Job: prop up an arm that sticks out from the base of a welding table.

The arm is 50 mm wide and level, with its underside 650 mm above the floor. It runs from the base's front face to 577 mm out, where a 45 degree mitre joins it to a level cross tube of the same section. The mitre's welded seam crosses the underside from 527 mm out at one edge to 577 mm at the other. Directly below its root the base has a sill, 50 mm deep, that runs crosswise; its upright front face is 641 mm long and spans 110 to 210 mm above the floor. A 2 mm steel panel covers that face, with a window for the brace's foot, 52 mm wide and from 117 to 191 mm above the floor. Arm and sill are both weldable steel, and the brace lies in the arm's own vertical plane.

A lifting cylinder works near the arm's outer end, and sooner or later somebody will stand there. Allow 2 kN downward on each brace. Volume is 320 a year.

The brace should meet the arm as far out as possible and still land wholly on the sill. At 43 degrees from level its axis meets the arm 532 mm out, and its foot covers 68 mm of the sill's 100 mm face. The panel's window leaves 3 mm of the sill bare above and below the foot and 1 mm at each side, so the weld takes in the panel's edge. Above, the brace leans out over the gap and leaves a mouth of only about 1 mm at the panel's front, too narrow to count on the weld reaching the sill. Below it must reach the sill: with a 3 mm throat, that 50 mm run alone carries the brace's 2.9 kN at 20 MPa.

It is sawn from S235 box section, 50 x 50 x 5 mm, as wide as the arm. The axis is 727 mm long. One end is cut 43 degrees off square for the upright sill, the other 47 degrees for the level arm, so both close flat for welding, once the arm's mitre seam is ground flush under the brace's head, which spans 495 to 568 mm out.

The load hardly matters: 2 kN / sin 43 = 2.9 kN along the tube, over 900 mm2, is 3.3 MPa. The wall is there for sound welds and knocks, not for strength. Two saw cuts finish the part.

CAD program (build123d, mm):

```python
"""Brace."""

import math
from functools import cache
from build123d import *

FRONT = (1, 0, 0)
LEFT = (0, 1, 0)
PITCH = {3: 0.5, 4: 0.7, 5: 0.8, 6: 1, 8: 1.25, 10: 1.5, 12: 1.75, 16: 2, 20: 2.5}


def facing(at, out):
    """The plane at a point that looks along out."""
    return Plane(at, x_dir=LEFT if abs(out[0]) > 0.9 else Vector(FRONT) - Vector(out) * out[0], z_dir=out)


def polar(r, angle):
    return r * math.cos(math.radians(angle)), r * math.sin(math.radians(angle))


FACETS = 8
POST_R, POST, POST_WALL, POST_Z = 900, 80, 8, (105, 700)
RAIL = 50
RAIL_WALL = 5
SILL = 100
APOTHEM = 878
OUTRIGGER_W, OUTRIGGER_R, OUTRIGGER_WALL, BRACE_ANGLE, BRACE_FOOT = 500, 1455, 8, 43, 120
BEAM = (60, 100, 8)
BEAM_OFFSET = POST_R - POST / 2
PEDESTAL_H = 548
PEDESTAL_SOLE = (450, 15)
COLUMN = (200, 8)
PEDESTAL_TOP = (360, 22)


def before_reaming(d):
    return round(d - (0.2 if d <= 13 else 0.5), 1)


@cache
def cutter(kind, d, depth, stock, lead, through):
    """What one round cut takes away, with its mouth on z = 0."""
    r = d / 2
    wall = [(r + lead, stock), (r + lead, 0), (r, -lead)] if lead else [(r, stock)]
    floor = [(r, -depth), (0, -depth)]
    if kind == "tap" and not through:
        core, run_out = (d - PITCH[d]) / 2, depth + 3 * PITCH[d]
        floor = [(r, -depth), (core, -depth), (core, -run_out), (0, -run_out - 0.6 * core)]
    if kind == "blind":
        floor = [(r, -depth), (0, -depth - 0.6 * r)]
    if kind == "ream" and not through:
        core = before_reaming(d) / 2
        floor = [(r, -depth), (core, -depth), (core, -depth - 0.5), (0, -depth - 0.5 - 0.6 * core)]
    return turned(list(dict.fromkeys([(0, stock), *wall, *floor])))


def turned(profile):
    """A solid of revolution about z from its (radius, z) corners."""
    with BuildPart() as body:
        with BuildSketch(Plane.XZ):
            Polygon(*profile, align=None)
        revolve(axis=Axis.Z)
    return body.part


def waste(cut):
    """What a face, window or track takes away."""
    plane = facing(cut.spots[0], cut.out)
    with BuildPart() as chips:
        with BuildSketch(plane):
            if cut.kind == "track":
                SlotArc(Edge.make_three_point_arc(*[plane.to_local_coords(p) for p in cut.spots]), cut.d)
            elif cut.kind == "window":
                RectangleRounded(*cut.d, 10)
            else:
                Rectangle(*cut.d)
        extrude(amount=cut.stock + 1 if cut.kind == "face" else -cut.depth)
    return chips.part


def machine(cuts):
    """Takes the cuts out of the piece that is being built."""
    for cut in cuts.values() if isinstance(cuts, dict) else cuts:
        if cut.kind in ("face", "window", "track"):
            add(waste(cut), mode=Mode.SUBTRACT)
        else:
            tool = cutter(cut.kind, cut.d, cut.depth, cut.stock, cut.lead, cut.through)
            with Locations(*[facing(p, cut.out) for p in cut.spots]):
                add(tool, mode=Mode.SUBTRACT)


def tube(w, h, wall, length, start=0, end=0, cuts=()):
    """A box section along x with its middle on the origin. An end's mitre moves it by tan(mitre) * y."""
    with BuildPart() as piece:
        with BuildSketch(Plane.YZ):
            RectangleRounded(w, h, wall + 1)
            RectangleRounded(w - 2 * wall, h - 2 * wall, 1, mode=Mode.SUBTRACT)
        extrude(amount=length / 2 + 2 * w, both=True)
        split(bisect_by=Plane((-length / 2, 0, 0), z_dir=(*polar(1, -start), 0)))
        split(bisect_by=Plane((length / 2, 0, 0), z_dir=(*polar(-1, -end), 0)))
        machine(cuts)
    return piece.part


HALF_FACET = 180 / FACETS


def half_span(r):
    """Half the gap between two posts, at this distance from the table's axis."""
    return r * math.tan(math.radians(HALF_FACET)) - POST / 2 / math.cos(math.radians(HALF_FACET))


BRACE_RISE = POST_Z[1] - RAIL - BRACE_FOOT - RAIL / 2 / math.cos(math.radians(BRACE_ANGLE))
ARM_TUBE = OUTRIGGER_R - RAIL / 2 - APOTHEM
TUBES = {
    "post": (POST, POST, POST_WALL, POST_Z[1] - POST_Z[0]),
    "top rail": (RAIL, RAIL, RAIL_WALL, 2 * half_span(APOTHEM - RAIL / 2), HALF_FACET, -HALF_FACET),
    "sill": (RAIL, SILL, RAIL_WALL, 2 * half_span(APOTHEM - RAIL / 2), HALF_FACET, -HALF_FACET),
    "left arm": (RAIL, RAIL, OUTRIGGER_WALL, ARM_TUBE, 0, 45),
    "right arm": (RAIL, RAIL, OUTRIGGER_WALL, ARM_TUBE, 0, -45),
    "end": (RAIL, RAIL, OUTRIGGER_WALL, OUTRIGGER_W - RAIL, 45, -45),
    "brace": (RAIL, RAIL, RAIL_WALL, BRACE_RISE / math.sin(math.radians(BRACE_ANGLE)), BRACE_ANGLE, BRACE_ANGLE - 90),
    "beam": (*BEAM, 2 * polar(BEAM_OFFSET, HALF_FACET)[0], HALF_FACET, -HALF_FACET),
    "column": (COLUMN[0], COLUMN[0], COLUMN[1], PEDESTAL_H - PEDESTAL_SOLE[1] - PEDESTAL_TOP[1]),
}

result = tube(*TUBES['brace'])
```
